- Job: close a small quadcopter from below, house its battery and hold the lower ends of four arm pivots.
- Heights are from the floor, x and y from the craft's centre.
- Upper shell: meets this part at z = 17.2. Its pivot posts, 3.0 mm thick, end at z = 14.7 at (±19, ±19), with pilots for 1.4 × 4 mm screws (heads 2.7 mm).
- Arm drums: 9.7 mm across, underside at 14.1, hollow to 15.3 within a radius of 4.1. Beams, 5.8 mm wide, swing 113° from the outward diagonal, anticlockwise seen from above.
- Battery: soft pouch, up to 20.5 × 32.5 mm, 6.5 thick, top at 13.2, on 1 mm foam. It must be out of a child's reach and safe from knocks.
- Front insert (the "blank" in the program): 10.1 mm round, axis at z = 17.2, needs backing at y = −17.5.
- Motor leads: two of 0.5 mm run inward from each drum between z = 16.0 and 17.1, past two pegs of the upper shell that end at z = 15.75. They need a clear way at every angle of the arm.
- Nose lamp: a blue LED at x = 6.1 under the circuit board, whose underside is at z = 17.2. It looks out forward beside the insert.
- A landing puts 20 N upward on one arm, 18 mm from its pivot.
- Quantity: 200,000 a year.

A soft cell needs a hard, closed box, and the pivots need a second support. One ABS moulding with a straight pull gives both.

The box is 24.9 × 35 mm outside with 1.1 mm walls. Its bay is 22.7 mm wide along the sides. Between the thick corners, which fence the pack in, it narrows from 20.9 × 32.8 mm at the top to about 20.7 × 32.6 mm at the floor, so the largest pack still goes in. The underside stays 4.6 mm above the ground. Thick corners join the box to four round lobes under the arms.

In each lobe a 5.4 mm stub rises into the hollow drum. Its socket takes the post's end, so the post is held at both ends when the arm is knocked. The screw clamps 1 mm of plastic against the post from a 3.6 mm well. The same four screws lock the battery in.

The box's front wall is left whole behind the insert's lower rim, which can then not be pushed inward.

The model, in CadQuery:

```python
"""Lower frame. The battery box is closed all round. Its front wall stays whole behind the blank's lower rim."""

import math
import cadquery as cq

WALL = 0.95
DRAFT = 1.0
PLAY = 0.1  # a side, round the front insert
LEAD_IN = 0.3
SLOPE = math.tan(math.radians(DRAFT))
PIVOT = 19.0
FOLD = 113
PIVOTS = [cq.Location((0, 0, 0), (0, 0, 1), 90 * k) * cq.Location((PIVOT, PIVOT, 0), (0, 0, 1), 45) for k in range(4)]
SEAM = 17.2
WAIST_SIDE, WAIST_END = 16.55, 17.45
RIM_OUT, RIM_FOLD, RIM_END = 19.5, 18.45, 13.3
BROW_W = 10.5
BROW_FRONT = 18.35
CORNER_R = 0.4
FLANGE_R = 7.1
FLANGE_SPAN = (200, 340)
FLANGE_BLEND = 0.4
WELL_R = 5.05
POST_R, POST_END = 1.6, 14.7
WING_UNDER = 14.6
WING_RIM = 1.15  # the upstand on which the shell lands
LOBE_R, LOBE_UNDER, LOBE_TOP = 5.9, 12.6, 14.0
NECK_W, NECK_L = 5.0, 4.0
BOX_W, BOX_L, BOX_UNDER, BOX_R = 24.9, 35.0, 4.6, 1.2
BOX_DRAFT, BOX_WALL = 0.5, 1.1
BOX_INNER_R, CELL_BAY_W = 2.4, 20.9  # thick corners carry the lobes, and fence the cell in between them
CHANNEL_SPAN = (190, 318)  # takes the leads as the arm folds
WELL_WALL_R, WELL_WALL_END = 6.3, 158
STUB_R, STUB_TOP = 2.7, 15.2  # the socket for the post's end
SCREW_SEAT = 13.7
SCREW_HOLE_D = 1.6
SCREW_WELL_D = 3.6
WING_FLOOR = WING_UNDER + WALL
NOSE_LAMP = (6.1, -16.2)  # blue, under the board; it looks out beside the blank
LAMP_WINDOW_W = 2.0
BLANK_R = 5.05
BLANK_FRONT = 20.3
ARM_SEAM = 18.6
BEAM_W = 5.8
BOX_FLOOR = BOX_UNDER + BOX_WALL


def polar(r, angle):
    return r * math.cos(math.radians(angle)), r * math.sin(math.radians(angle))


def at_pivots(part):
    """A copy of the part at each of the four pivots."""
    return cq.Workplane().newObject([part.val().moved(pivot) for pivot in PIVOTS])


def turned(profile, span=(0, 360)):
    """A profile of (radius, height) revolved about z."""
    return (
        cq.Workplane("XZ")
        .polyline(profile)
        .close()
        .revolve(span[1] - span[0], (0, 0), (0, 1))
        .rotate((0, 0, 0), (0, 0, 1), span[0])
    )


def drafted(r, start, end, span=(0, 360)):
    """A round of radius r at height start, narrowing by the draft toward height end."""
    return turned(((0, start), (r, start), (r - abs(end - start) * SLOPE, end), (0, end)), span)


def block(x, y, w, l, start, end, lean=DRAFT, r=0):
    """A block of w by l at height start, narrowing toward height end."""
    outline = cq.Sketch().rect(w, l)
    if r:
        outline = outline.vertices().fillet(r)
    return cq.Workplane(origin=(x, y, start)).placeSketch(outline).extrude(end - start, taper=lean)


def rim(inset, end):
    """The body's outline from pivot to pivot, drawn from the seam to height end."""
    points = []
    quarters = ((1, 0), (0, 1), (-1, 0), (0, -1))
    for k, waist in enumerate((WAIST_SIDE, WAIST_END, WAIST_SIDE, WAIST_END)):
        flare = (RIM_OUT - waist) / RIM_END
        middle = [(BROW_FRONT, -BROW_W / 2), (BROW_FRONT, BROW_W / 2)] if k == 3 else [(waist, 0)]
        side = [(RIM_FOLD, -RIM_END), (RIM_FOLD, (waist - RIM_FOLD) / flare), *middle, (RIM_OUT, RIM_END), (PIVOT, PIVOT)]
        c, s = quarters[k]
        points += [(x * c - y * s, x * s + y * c) for x, y in side]
    sections = []
    for z in (SEAM, end):
        section = cq.Wire.makePolygon([cq.Vector(x, y, z) for x, y in points], close=True)
        if inward := inset + abs(z - SEAM) * SLOPE:
            section = section.offset2D(-inward, "intersection")[0]
        sections.append(section)
    return cq.Workplane(obj=cq.Solid.makeLoft(sections, True))


def swing(end):
    """The room that the beam sweeps, from the seam to height end. Its sides are the two stops."""
    half, reach = BEAM_W / 2 + math.copysign(ARM_SEAM - SEAM, end - SEAM) * SLOPE, FLANGE_R + 3
    across = polar(half, FOLD + 90)
    tip = polar(reach, FOLD)
    return (
        cq.Workplane(origin=(0, 0, SEAM))
        .polyline([(0, -half), (reach, -half), (reach, reach), (tip[0] + across[0], tip[1] + across[1]), across])
        .close()
        .extrude(end - SEAM, taper=DRAFT)
    )


def lens_seat(back):
    """The round seat of the blank, half in the shell and half in the frame; it ends at y = back."""
    return cq.Workplane("XZ", origin=(0, -BLANK_FRONT, SEAM)).circle(BLANK_R + PLAY).extrude(-BLANK_FRONT - back)


def frame_skin():
    """Wing plate, battery box and the four lobes with their screw seats."""
    flange = (
        turned(((0, SEAM), (0, WING_UNDER), (FLANGE_R - (SEAM - WING_UNDER) * SLOPE, WING_UNDER), (FLANGE_R, SEAM)), FLANGE_SPAN)
        .edges("%CIRCLE and <Z")
        .fillet(FLANGE_BLEND)
    )
    lobe_top_r = LOBE_R + (SEAM - LOBE_TOP) * SLOPE
    corner = turned((
        (0, SEAM),
        (lobe_top_r, SEAM),
        (LOBE_R - 0.03, LOBE_UNDER + 0.25),
        (LOBE_R - 0.25, LOBE_UNDER),
        (SCREW_WELL_D / 2, LOBE_UNDER),
        (SCREW_WELL_D / 2 - 0.03, SCREW_SEAT),
        (0, SCREW_SEAT),
    )).union(flange)
    skin = (
        block(0, 0, BOX_W, BOX_L, SEAM, BOX_UNDER, BOX_DRAFT, BOX_R)
        .faces("<Z")
        .edges()
        .fillet(BOX_R * 0.7)
        .union(rim(0, WING_UNDER))
    )
    neck_x, neck_y = (BOX_W + NECK_W - 3) / 2, (BOX_L - NECK_L - 0.6) / 2
    for x in (-neck_x, neck_x):
        for y in (-neck_y, neck_y):
            skin = skin.union(block(x, y, NECK_W, NECK_L, WING_UNDER + WALL / 2, LOBE_UNDER))
    return skin.union(at_pivots(corner))


well_wall = turned(
    ((0, WING_FLOOR), (WELL_WALL_R, WING_FLOOR), (WELL_WALL_R - 0.04, SEAM), (0, SEAM)), (FOLD, WELL_WALL_END)
)
well = turned(((0, SEAM), (WELL_R + 0.02, SEAM), (WELL_R - 0.04, LOBE_TOP), (0, LOBE_TOP)))
room = (
    block(0, 0, BOX_W - 2 * BOX_WALL, BOX_L - 2 * BOX_WALL - 0.1, SEAM, BOX_FLOOR, BOX_DRAFT, BOX_INNER_R)
    .union(block(0, 0, CELL_BAY_W, BOX_L - 2 * BOX_WALL, SEAM, BOX_FLOOR, BOX_DRAFT, CORNER_R))
    .union(rim(WING_RIM, WING_FLOOR))
    .union(lens_seat(-BOX_L / 2 - 0.02))
    .union(block(NOSE_LAMP[0] - 0.5, NOSE_LAMP[1] - 2, LAMP_WINDOW_W + 1, 4, SEAM, WING_FLOOR))
    .union(block(0, -BROW_FRONT + WING_RIM, 2 * BLANK_R, WING_RIM, SEAM, WING_FLOOR))
    .cut(at_pivots(well_wall))
    .union(at_pivots(drafted(FLANGE_R - WALL, SEAM, WING_FLOOR, CHANNEL_SPAN)))
    .union(at_pivots(well))
    .union(at_pivots(swing(LOBE_TOP)))
)

stub = turned((
    (0, LOBE_TOP),
    (STUB_R, LOBE_TOP),
    (STUB_R, STUB_TOP - LEAD_IN),
    (STUB_R - 0.2, STUB_TOP),
    (POST_R + 0.12, STUB_TOP),
    (POST_R - 0.02, STUB_TOP - LEAD_IN),
    (POST_R - 0.02, POST_END),
    (0, POST_END),
))
screw_hole = turned(((0, SCREW_SEAT), (SCREW_HOLE_D / 2, SCREW_SEAT), (SCREW_HOLE_D / 2, POST_END), (0, POST_END)))
frame = frame_skin().cut(room).union(at_pivots(stub)).cut(at_pivots(screw_hole))

result = frame
```
